Where a survey drone sits on its stand, a 16 mm peg enters the belly and keeps the aircraft from swinging round; the thin plastic skin there needs a lining that takes up to 60 N sideways. From the skin's outer face, at the centre of its opening, the peg is full size up to 4 mm inside and then tapers to a tip 13 mm inside. The opening is 16.9 mm across and 22.4 mm fore and aft, in a gently curved skin 0.9 mm thick, and another peg already fixes the aircraft lengthwise. Rain that gets into the hull must be able to leave here. One goes into each of 100 aircraft a year.

The skin alone would bear on the peg with a 0.9 mm edge, so the lining spreads the load into a bonded flange. It is powder-printed in PA12, because its underside must follow the belly's curve and 100 pieces don't pay for a mould.

The slot is 16.5 mm wide, which leaves the peg 0.5 mm of play against turning. It is 22 mm long, which leaves 6 mm lengthwise, so this peg doesn't fight the one that locates the aircraft.

Round the slot stands a collar with a 4 mm wall, about 8 mm high. A flange about 2.5 mm thick reaches 5 mm beyond it for the adhesive. The slot is open at the top, so the peg's tip passes through.

A 3 mm channel cuts the flange and the foot of the collar, ahead of the slot and behind it. Without it the collar would dam the water in the hull.

CAD program (CadQuery, mm):

```python
"""Peg cup. Lines the slot for the stand's rear peg, and drains the hull.
Drawn where it sits in the aircraft: x to port, y aft, z up from the wing's chord plane.
The centre of the skin's opening, on the outer face, is at (0, 112, -71.3)."""

import math
import cadquery as cq

WALL = 0.9
BOND = 0.2
INSIDE = WALL + BOND
EDGE = 0.8  # half the trailing edge's thickness
LEAN = 0.03  # draft at the leading edge
STATIONS = (0, 0.15, 0.35, 0.55, 0.75, 0.9, 1)
BODY_ROWS = [
    (0, -595, 570, 29.5, 75, 95, 78, 42, 37, 66, 70, 71, 64.5),
    (30, -584, 540, 28, 73, 93.5, 77.5, 40.5, 36, 64.5, 69.5, 69.5, 60),
    (58, -549, 420, 22.5, 64.5, 86, 75, 47, 31.5, 59.5, 66, 66, 58.5),
    (80, -507, 358, 18.5, 54, 73, 63, 39.5, 27, 52.5, 58.5, 56.5, 48.5),
    (102, -469, 310, 14.5, 41, 55, 47, 27.5, 22, 42.5, 47, 42.5, 34),
    (130, -429, 251, 11, 30, 41, 35.5, 19.5, 17, 32.5, 34.5, 29.5, 21.5),
    (170, -376, 185, 9.5, 23.5, 33, 29.5, 13.5, 13, 25.5, 25.5, 20, 15.5),
    (225, -313, 127, 8, 19, 27.5, 24.5, 11, 10, 20.5, 20.5, 15.5, 11.5),
    (290, -256, 90, 7.5, 17, 23.5, 20.5, 9.5, 7.5, 16.5, 17, 13, 9.5),
]
WING_ROOT = (370, -226, 84, 7, 16, 21, 17.5, 7.5, 7, 14.5, 15.5, 12.5, 9)
WING_TIP = (970, -116, 83, 5, 9.5, 11.5, 8.5, 3.5, 3.5, 7, 8, 6.5, 5)
ARM_Z = -85
BOLSTER = (90, 36)
BOLSTER_YS = (-239, 112)
PEG_PLAY = 0.5
REAR_SLOT = 22
REAR_PEG = (16, -67, -58)


def closed(points, *corners):
    """A wire of one curve through the points and straight lines from its end, over the corners, to its start."""
    points = [cq.Vector(*p) for p in points]
    curve = cq.Edge.makeSpline(points, parameters=list(range(len(points))))
    way = [points[-1], *[cq.Vector(*c) for c in corners], points[0]]
    return cq.Wire.assembleEdges([curve, *[cq.Edge.makeLine(a, b) for a, b in zip(way, way[1:])]])


def steps(a, b, n):
    return [a + (b - a) * k / n for k in range(n + 1)]


def fair(rows, t):
    """The row at t of the smooth curve that the rows control."""
    i = min(int(t), len(rows) - 4)
    f = t - i
    weights = ((1 - f) ** 3, 3 * f**3 - 6 * f * f + 4, -3 * f**3 + 3 * f * f + 3 * f + 1, f**3)
    return [sum(w * v for w, v in zip(weights, column)) / 6 for column in zip(*rows[i:i + 4])]


def solve(f, low, high):
    """Where the rising function f passes zero."""
    for _ in range(32):
        mid = (low + high) / 2
        low, high = (mid, high) if f(mid) < 0 else (low, mid)
    return mid


ROWS = [(-BODY_ROWS[1][0], *BODY_ROWS[1][1:]), *BODY_ROWS,
        *[[a + (b - a) * f for a, b in zip(WING_ROOT, WING_TIP)] for f in (0, 0.2, 0.6, 1, 1.4, 1.8)]]


def row(x):
    return fair(ROWS, solve(lambda t: fair(ROWS, t)[0] - abs(x), 0, len(ROWS) - 3))


def surface(x, s, side):
    """y and distance from the chord plane at the root s of the chord; side 1 is the top, -1 the underside."""
    _, front, rear, *offsets = row(x)
    heights = (0, *(offsets[:5] if side > 0 else offsets[5:]), EDGE)
    z = sum(h * math.prod((s - b) / (a - b) for b in STATIONS if b != a) for a, h in zip(STATIONS, heights))
    return front + (rear - front) * s * (s + LEAN) / (1 + LEAN), z


def skin(x, s, side, depth):
    """The point that lies depth under the outside."""
    y, z = surface(x, s, side)
    ys, zs = (a - b for a, b in zip(surface(x, s + 1e-4, side), surface(x, s - 1e-4, side)))
    yx, zx = (a - b for a, b in zip(surface(x + 0.5, s, side), surface(x - 0.5, s, side)))
    run = math.hypot(ys, zs)
    inward = depth * math.hypot(1, (yx * zs - zx * ys) / run) / run
    return x, y + zs * inward, side * (z - ys * inward)


def root_at(x, y, side, depth):
    return solve(lambda s: skin(x, s, side, depth)[1] - y, 0, 1)


def height(x, y, side, depth):
    return skin(x, root_at(x, y, side, depth), side, depth)[2]


def under(side, depth, x0, x1, s0, s1):
    """All that lies depth or more inside one side's skin, from x0 to x1 and a little past the chord plane."""
    count = max(round((x1 - x0) / (14 if x0 < 200 else 45)), 3)
    sections = []
    for x in steps(x0, x1, count):
        points = [skin(x, s, side, depth) for s in steps(s0, s1, max(round(22 * (s1 - s0)), 6))]
        floor = -side * (10 + depth)
        sections.append(closed(points, (x, points[-1][1] + 2 + depth, floor), (x, points[0][1] - 2 - depth, floor)))
    return cq.Workplane(obj=cq.Solid.makeLoft(sections))


def belly(depth):
    return under(-1, depth, depth - BOLSTER[0] / 2 - 14, BOLSTER[0] / 2 + 14 - depth, 0.45, 0.95)


y, bore = BOLSTER_YS[1], REAR_PEG[0] + PEG_PLAY
mouth = round(height(0, y, -1, INSIDE), 1)
base = cq.Workplane("XY", origin=(0, y, ARM_Z))


def slot(grow, top):
    return base.slot2D(REAR_SLOT + 2 * grow, bore + 2 * grow, 90).extrude(top - ARM_Z)


drain = base.box(3, 2 * REAR_SLOT, mouth + 3 - ARM_Z, centered=(True, True, False))

result = (
    slot(9, mouth + 2.5)
    .union(slot(4, mouth + 8))
    .intersect(belly(WALL + BOND / 2))
    .cut(slot(0, 0))
    .cut(drain)
)
```
